- Holds a stepper motor in line over a vertical ball screw, on top of a printer's lift column.
- Datum: the screw's axis at the column's top face, y to the rear, z up.
- The top face spans x ±31.5, y -5 to 17, less the screw's channel at x ±18, y -5 to 13. It has M4 threads 10 mm deep at (±24, 8).
- The screw's 6 mm end stands up to z 10. A coupling 20 mm across fills z 0 to 25, and takes up 0.1 mm of offset. Its clamp screws lie along y at x 7, z 4 and 21, and are tightened from the front.
- Motor: 57 mm square, pilot 38.1 x 1.6 mm, holes for M4 screws on a 47.14 mm square, shaft 20 mm long.
- Two slide blocks run up the column's front, y -18 to -8.25, x 10.5 to 37.5 on each side. They carry a plate 78 mm wide, y -26 to -18, whose top edge is level with theirs. Their travel must end at z 0. The drive can push with 750 N.
- A home switch lies against the right side, at x 30, and needs M3 threads there at y -12, z 17.5 and 25.5.
- 200 a year.

The shafts fix the height. With the motor's face at z 33 its shaft ends at z 13, which puts 12 mm in the coupling and leaves 3 mm to the screw's end.

I mill one block of 6061: a lower body 60 x 36 mm and an 8 mm flange, 60 mm square, for the motor. A 38.2 mm recess, 2 mm deep, centres the pilot. The 24 mm bore leaves 2 mm round the coupling, and two 5 mm holes from the front let the key reach its screws.

The body reaches forward to y -19, so its underside is the end stop for the slide blocks, and catches 1 mm of their plate's edge. If the drive runs into it, 750 N acts at most 36 mm ahead of the rear edge, and the two column screws hold 9 mm ahead of it. Each takes up to 750 x 36 / 9 / 2 = 1500 N, about 171 MPa in an M4. Their heads are sunk 6 mm, clear of the motor's face. The switch's threads are drilled in a jig after milling.

The 4.5 mm column holes alone would let the housing sit 0.25 mm off the screw's axis, and the coupling takes up only 0.1 mm. So, with the coupling off, I set the housing by a turned plug that fits the 38.2 mm recess and the screw's 6 mm end, each with 0.01 mm of play to a side, and the column screws are tightened with the plug in place. With the pilot's own play of 0.05 mm, the motor then sits up to 0.01 + 0.01 + 0.05 = 0.07 mm off, which the coupling takes up. The coupling goes in afterwards, down through the bore, and then the motor.

The part in build123d (millimetres):

```python
"""Motor housing."""

from build123d import *

NEMA23_HOLES = 47.14
NEMA23_PILOT = 38.1
SWITCH_HOLES = (0, -8)
COLUMN = 198
COLUMN_W = 60
COLUMN_BACK = 17
END_HOLES = [(-24, 8), (24, 8)]
Z_HOUSING = 33
Z_SWITCH_AT = (-12, 215.5)
PITCH = {2.5: 0.45, 3: 0.5, 4: 0.7, 5: 0.8, 6: 1, 8: 1.25, 10: 1.5, 16: 2}
CLEAR = {2.5: 2.9, 3: 3.4, 4: 4.5, 5: 5.5, 10: 11}
COUNTERBORE = {2.5: 5, 3: 6, 4: 7.5, 5: 9}
UP = (0, 0, 1)
DOWN = (0, 0, -1)
RIGHT = (1, 0, 0)
LEFT = (-1, 0, 0)
BACK = (0, 1, 0)
CUT = Mode.SUBTRACT


def at(point, up=UP):
    """The place at a point whose z axis points along up."""
    return Location(Plane(tuple(point), z_dir=up))


def grid(across, along):
    return [(u * across / 2, v * along / 2) for u in (-1, 1) for v in (-1, 1)]


def boss(points, way, d, length, mode=Mode.ADD):
    with Locations(*[at(p, way) for p in points]):
        Cylinder(d / 2, length, align=(Align.CENTER, Align.CENTER, Align.MIN), mode=mode)


def drill(points, way, d, depth):
    boss(points, way, d, depth, CUT)


def tap(points, way, size, depth, blind=False):
    """A thread at its major diameter; a blind one is drilled three pitches deeper."""
    drill(points, way, size, depth)
    if blind:
        drill(points, way, round(size - PITCH[size], 1), depth + 3 * PITCH[size])


def counterbore(points, way, size, depth, head):
    drill(points, way, CLEAR[size], depth)
    drill(points, way, COUNTERBORE[size], head)


def outline(points):
    return Face(Wire.make_polygon(points)) if sum(a[0] * b[1] - a[1] * b[0] for a, b in zip(points, points[1:] + points[:1])) > 0 else outline(points[::-1])


def push(face, axis, span, mode=Mode.ADD):
    """Extrudes a flat face along an axis. Its two coordinates are the other two axes, in order."""
    plane, way = {"x": (Plane.YZ, RIGHT), "y": (Plane.XZ, BACK), "z": (Plane.XY, UP)}[axis]
    extrude(Pos(Vector(way) * min(span)) * (plane * face), amount=abs(span[1] - span[0]), dir=way, mode=mode)


def rounded(width, height, radius, middle=(0, 0)):
    face = outline([(middle[0] + u * width / 2, middle[1] + v * height / 2) for u, v in ((-1, -1), (1, -1), (1, 1), (-1, 1))])
    return face.fillet_2d(radius, face.vertices())


with BuildPart() as part:
    push(rounded(COLUMN_W, 36, 2, (0, COLUMN_BACK - 18)), "z", (0, Z_HOUSING - 8))
    push(rounded(COLUMN_W, COLUMN_W, 2), "z", (Z_HOUSING - 8, Z_HOUSING))
    drill([(0, 0, 0)], UP, 24, Z_HOUSING)
    drill([(0, 0, Z_HOUSING)], DOWN, NEMA23_PILOT + 0.1, 2)  # also takes the plug that sets the housing on the screw's axis
    counterbore([(x, y, Z_HOUSING) for x, y in END_HOLES], DOWN, 4, Z_HOUSING, 6)
    tap([(x, y, Z_HOUSING) for x, y in grid(NEMA23_HOLES, NEMA23_HOLES)], DOWN, 4, 8)
    drill([(7, COLUMN_BACK - 36, z) for z in (5, 20)], BACK, 5, 16)  # for the key of the coupling's screws
    tap([(COLUMN_W / 2, Z_SWITCH_AT[0], Z_SWITCH_AT[1] - COLUMN - x) for x in SWITCH_HOLES], LEFT, 3, 7, blind=True)

result = part.part
```
